- **Job:** body of a suspension arm that joins a kart's frame to a rear wheel carrier. The same body serves above and below, left and right.
- **Datum:** middle of the pivot axis; x outward, y along the pivot, z = 0 at mid-thickness.
- **Pivot eyes:** two upright 10 mm plates at y = ±56.5. Their tails taper from 22 mm high at x = 15 to 10 mm at their end, x = 46.
- **Outer ends:** two hexagon bosses, 20 mm across flats, from x = 143 to 156 at y = ±18.5. M12 rod ends screw through them; ball centres at x = 190, shank ends at x = 136.
- **Damper, lower arms only:** two 4 mm tabs stand on top, x = 90 to 116, inner faces at y = ±12.1.
- **Keep free for the spring, upper arms:** |y| below 30 from x = 0 to 60.
- **Load:** 680 N upward, shared by both balls.
- Outdoors; 200 a year.

The arm has to hold eyes, bosses and tabs in place for welding, so I make it one flat A of 10 mm S355, laser-cut and zinc-plated after welding. Slots 10.6 mm wide take the eye tails, with 0.3 mm each side for the cut edges. The bosses sit in 20.6 mm notches between fingers.

A 13 mm wide window runs back to x = 124 behind each boss. It gives the tap an exit and leaves 12 mm free behind the rod end's shank.

The web is solid from x = 86 to 124, so the damper tabs stand on full plate. Inside that the A is open for the spring.

The most stressed section is at the notch roots, where 36 mm of width remains: 680 N × 47 mm / 603 mm³ = 53 MPa. The shape is symmetrical about the x axis, so the same piece fits either side.

CAD program (FreeCAD, mm):

```python
"""Rear wishbone."""

import FreeCAD as App
import Part
from FreeCAD import Vector
from math import sin, tan

SIDES = (1, -1)
ROUGH_PLAY = 0.3  # beside a face that is sawn, laser-cut or placed by welding

ARM_T = 10
REAR_BOSS_Y = 18.5  # each rear arm has two rod ends, which hold the wheel's toe
EYE_Y, EYE_R, EYE_TIP = 56.5, 14, 46
BOSS_AT, BOSS_L, BOSS_AF, FINGER, SHANK_WINDOW = 143, 13, 20, 6, (19, 13)
SHOCK_FOOT = (103, 27)


def outline(points):
    """A face through corners (u, v), or (u, v, radius) where they are rounded."""
    corners = [Vector(p[0], p[1], 0) for p in points]
    arcs, starts, ends = [], [], []
    for i, p in enumerate(points):
        corner = corners[i]
        if len(p) == 2:
            arcs.append(None)
            starts.append(corner)
            ends.append(corner)
            continue
        r = p[2]
        back = (corners[i - 1] - corner).normalize()
        ahead = (corners[(i + 1) % len(corners)] - corner).normalize()
        half_angle = back.getAngle(ahead) / 2
        start = corner + back * (r / tan(half_angle))
        end = corner + ahead * (r / tan(half_angle))
        middle = corner + (back + ahead).normalize() * (r / sin(half_angle) - r)
        arcs.append(Part.Arc(start, middle, end).toShape())
        starts.append(start)
        ends.append(end)
    edges = []
    for i, arc in enumerate(arcs):
        if arc:
            edges.append(arc)
        edges.append(Part.LineSegment(ends[i], starts[(i + 1) % len(starts)]).toShape())
    return Part.Face(Part.Wire(edges))


def mirrored(half):
    """An outline from its half above the u axis."""
    return [*half, *[(u, -v, *r) for u, v, *r in reversed(half) if v]]


def slot(x0, x1, y, r):
    """The face of a slot along x, with its end arcs centred at x0 and x1."""
    return Part.Face(Part.Wire([
        Part.LineSegment(Vector(x0, y - r, 0), Vector(x1, y - r, 0)).toShape(),
        Part.Arc(Vector(x1, y - r, 0), Vector(x1 + r, y, 0), Vector(x1, y + r, 0)).toShape(),
        Part.LineSegment(Vector(x1, y + r, 0), Vector(x0, y + r, 0)).toShape(),
        Part.Arc(Vector(x0, y + r, 0), Vector(x0 - r, y, 0), Vector(x0, y - r, 0)).toShape(),
    ]))


def extrude_both(face, amount):
    return face.translated(Vector(0, 0, -amount)).extrude(Vector(0, 0, 2 * amount))


bosses = [s * REAR_BOSS_Y for s in SIDES]

inner, outer, notch = EYE_Y - ARM_T / 2 - ROUGH_PLAY, EYE_Y + ARM_T / 2 + ROUGH_PLAY, BOSS_AF / 2 + ROUGH_PLAY
apex, (window, width) = BOSS_AT + BOSS_L - 1, SHANK_WINDOW
leg = [(EYE_TIP + 4, outer + 7, 12), (EYE_R + 1, outer + 7), (EYE_R + 1, outer), (EYE_TIP, outer),
       (EYE_TIP, inner), (EYE_R + 1, inner), (EYE_R + 1, inner - 7), (EYE_TIP + 14, inner - 7, 12), (SHOCK_FOOT[0] - 17, 30, 8)]

part = extrude_both(outline([(apex, min(bosses) - notch - FINGER), (apex, max(bosses) + notch + FINGER), *mirrored(leg)]), ARM_T / 2)
for y in bosses:
    part = part.cut(Part.makeBox(apex - BOSS_AT, 2 * notch, 2 * ARM_T, Vector(BOSS_AT, y - notch, -ARM_T)))
    part = part.cut(extrude_both(slot(BOSS_AT - window + width / 2, BOSS_AT, y, width / 2), ARM_T))  # room for the tap and the rod end's shank

result = part.removeSplitter()
Part.show(result)
```
